The starboard tail half must come off its boom for transport. Design the fitting at its root; 60 a year. Datum: the rear end of the boom tube, on its axis, in mm.

- Boom: 28 diameter, with an L-shaped slot for a 4 mm pin 18 ahead of the datum. The tail goes on from behind and turns 25°. A cross hole for an M4 × 40 screw lies 35 ahead. With the tail turned home, the pin in the slot's end stands square to the panel's chord plane, on its upper side, and the screw runs parallel to it.
- Tail panel: its chord plane passes through the boom's axis. The trailing edge is 182 behind the datum and the root chord 277. The 1.2 thick skins begin 32 from the axis. Inside them the section is symmetrical, 31 thick at the root chord, and its leading edge runs back by 0.205 for each mm outward.
- Panel spar: a 10 mm tube that starts 19 from the axis, 8 ahead of the datum, and sweeps aft by 8°.
- Electrical plug: 24.9 diameter, 16 long, directly behind the boom. A 4 mm lead runs from it into the panel.

The far end of the panel is tied to the other half. This end sees about 60 N and 8 N m about the boom.

The fitting joins a round boom to a flat panel and holds pin, screw, plug and spar, so it is one sintered PA12 piece.

A streamlined body 316 mm long surrounds the boom for 120 mm with a 28.3 mm bore. That length carries the bending, while the pin stops the tail from sliding off. The M4 screw stops it from turning back. Its holes lie in a boss 41 mm long, with a metal insert for the thread. Eight newton metres put about 230 N on each side of the boss, some 9 MPa in the nylon.

Behind the boom the bore narrows to 25 mm for the plug, and a passage leads its cable into the panel.

The root of the panel grows out of the body as far as the skins, then steps in to a 16 mm spigot that they are bonded over. The spar sits about 29 mm deep in a 10.3 mm hole, with nearly 4 mm of nylon between the hole and the boom.

The model, in CadQuery:

```python
"""Starboard tail socket."""

import math
import cadquery as cq

GLUE = 0.1  # bond line
CLEAR = {2.2: 2.5, 2.9: 3.2, 3: 3.4, 4: 4.5, 5: 5.5, 6: 6.6, 8: 9}  # ISO 273 clearance holes
LOWER = (((0, 0), (0, 0.027), (0.05, 0.048)), 0.17, 0.3, 0.0615)
SKIN = 1.2
SPIGOT = 18
TAIL_BOOM_D = 28
TAIL_BOOM_Y = (690, 1110)
TAIL_Y = 1292
TAIL_CHORD = 277
TAIL_TAPER = 0.205
TAIL_THICK = 1.2
TAIL_SKIN_X = (32, 660)
TAIL_SPAR_D = 10
TAIL_SPAR_Y = -193
TAIL_SPAR_SWEEP = 8
TAIL_SPAR_RUN = (19, 676)
SOCKET = [(990, 15.3), (1060, 19), (1160, 21), (1250, 15.5), (1306, 2.5)]  # y, radius
BAYONET_Y = 1092
BAYONET_D = 4
TAIL_BOLT_Y, TAIL_BOLT_R = 1075, 20.5  # the M4 screw's place along the boom, and how far its boss reaches from the axis
TAIL_LEAD_Y = 1150


def spaced(start, end, count, power=1):
    """Stations from start to end; a power over 1 crowds them at the start."""
    return [start + (end - start) * (k / count) ** power for k in range(count + 1)]


def bezier(points, t):
    """The point at t and the direction there."""
    while len(points) > 2:
        points = [(a[0] + (b[0] - a[0]) * t, a[1] + (b[1] - a[1]) * t) for a, b in zip(points, points[1:])]
    (y0, z0), (y1, z1) = points
    return (y0 + (y1 - y0) * t, z0 + (z1 - z0) * t), (y1 - y0, z1 - z0)


def nose_curve(profile, lead, trail, thick):
    nose, helper, start, slope = profile
    return [(lead + u * (trail - lead), v * thick * (trail - lead)) for u, v in (*nose, *((u, slope * (1 - u)) for u in (helper, start)))]


def side_edges(x, profile, sign, lead, trail, thick=1, out=0, stop=0):
    """One side of the section at x, from the nose to stop ahead of the trailing edge. out: 0 is the skin's inner face, SKIN its outer one."""
    control, points, ways = nose_curve(profile, lead, trail, thick), [], []
    steps = spaced(0, 1, 10, 1.3)
    for t in steps:
        (y, z), (dy, dz) = bezier(control, t)
        size = math.hypot(dy, dz)
        points.append(cq.Vector(x, y - out * dz / size, sign * (z + out * dy / size)))
        ways.append(cq.Vector(0, dy, sign * dz) * (len(control) - 1))
    slope = profile[3] * thick
    end = cq.Vector(x, trail - stop, sign * (slope * stop + out * math.hypot(1, slope)))
    return [
        cq.Edge.makeSpline(points, tangents=[ways[0], ways[-1]], parameters=steps, scale=False),
        cq.Edge.makeLine(points[-1], end),
    ]


def foil(x, out=SKIN, stop=0):
    lead = -(TAIL_CHORD - TAIL_TAPER * x)
    upper, lower = (side_edges(x, LOWER, sign, lead, 0, TAIL_THICK, out, stop) for sign in (1, -1))
    return cq.Wire.assembleEdges([*upper, cq.Edge.makeLine(upper[1].endPoint(), lower[1].endPoint()), *lower])


def tail_length(start, end, out=SKIN, stop=0):
    return cq.Workplane(obj=cq.Solid.makeLoft([foil(x, out, stop) for x in (start, end)], True))


def make_starboard_tail_socket():
    """The pod that twists onto the tail boom, with the root of the panel.

    The origin lies on the boom's axis at the trailing edge, 182 behind the boom's end; x runs out along the panel, y aft and z square to the chord plane.
    SOCKET and the y of boom, pin, screw and lead are counted along the aircraft, where the boom ends at 1110.
    """
    root, end = TAIL_SKIN_X[0] - GLUE, TAIL_BOOM_Y[1] - TAIL_Y
    outline = [(r, y - TAIL_Y) for y, r in SOCKET]
    front = outline[0][1] - 1
    bolt_y = TAIL_BOLT_Y - TAIL_Y
    lead_y = TAIL_LEAD_Y - TAIL_Y - 14

    socket = (
        cq.Workplane("XY")
        .moveTo(*outline[0])
        .spline(outline[1:], includeCurrent=True)
        .lineTo(0, outline[-1][1])
        .lineTo(0, outline[0][1])
        .close()
        .revolve(360, (0, 0, 0), (0, 1, 0))
    )
    boss = cq.Workplane("XY", origin=(0, bolt_y, 0)).circle(9 / 2).extrude(TAIL_BOLT_R, both=True)
    socket = socket.union(tail_length(0, root)).union(tail_length(root - 1, root + SPIGOT - 2, -0.15, 24)).union(boss)

    screw = cq.Workplane("XY", origin=(0, bolt_y, 0)).circle(CLEAR[4] / 2).extrude(TAIL_BOLT_R)
    thread = cq.Workplane("XY", origin=(0, bolt_y, 0)).circle(5 / 2).extrude(-TAIL_BOLT_R)  # for an M4 heat-set insert
    socket = socket.cut(screw).cut(thread)

    boom = cq.Workplane("ZX", origin=(0, front, 0)).circle((TAIL_BOOM_D + 0.3) / 2).extrude(end + GLUE - front)
    bore = cq.Workplane("ZX", origin=(0, end, 0)).circle((TAIL_BOOM_D - 3) / 2).extrude(-70 - end)
    socket = socket.cut(boom).cut(bore)

    room = cq.Workplane("XY", origin=(0, lead_y, 0)).box(60, -70 - lead_y, 40, centered=(False, False, True))
    socket = socket.cut(tail_length(4, root + SPIGOT, -1.8, 60).intersect(room))

    sweep = math.radians(TAIL_SPAR_SWEEP)
    spar_start = TAIL_SPAR_RUN[0] - GLUE
    spar = (
        cq.Workplane(cq.Plane(origin=(0, TAIL_SPAR_Y, 0), xDir=(0, 0, -1), normal=(math.cos(sweep), math.sin(sweep), 0)))
        .workplane(offset=spar_start)
        .circle((TAIL_SPAR_D + 3 * GLUE) / 2)
        .extrude(80 - spar_start)
    )
    pin = cq.Workplane("XY", origin=(0, BAYONET_Y - TAIL_Y, 0)).circle((BAYONET_D + 0.1) / 2).extrude(30)
    return socket.cut(spar).cut(pin)


result = make_starboard_tail_socket()
```
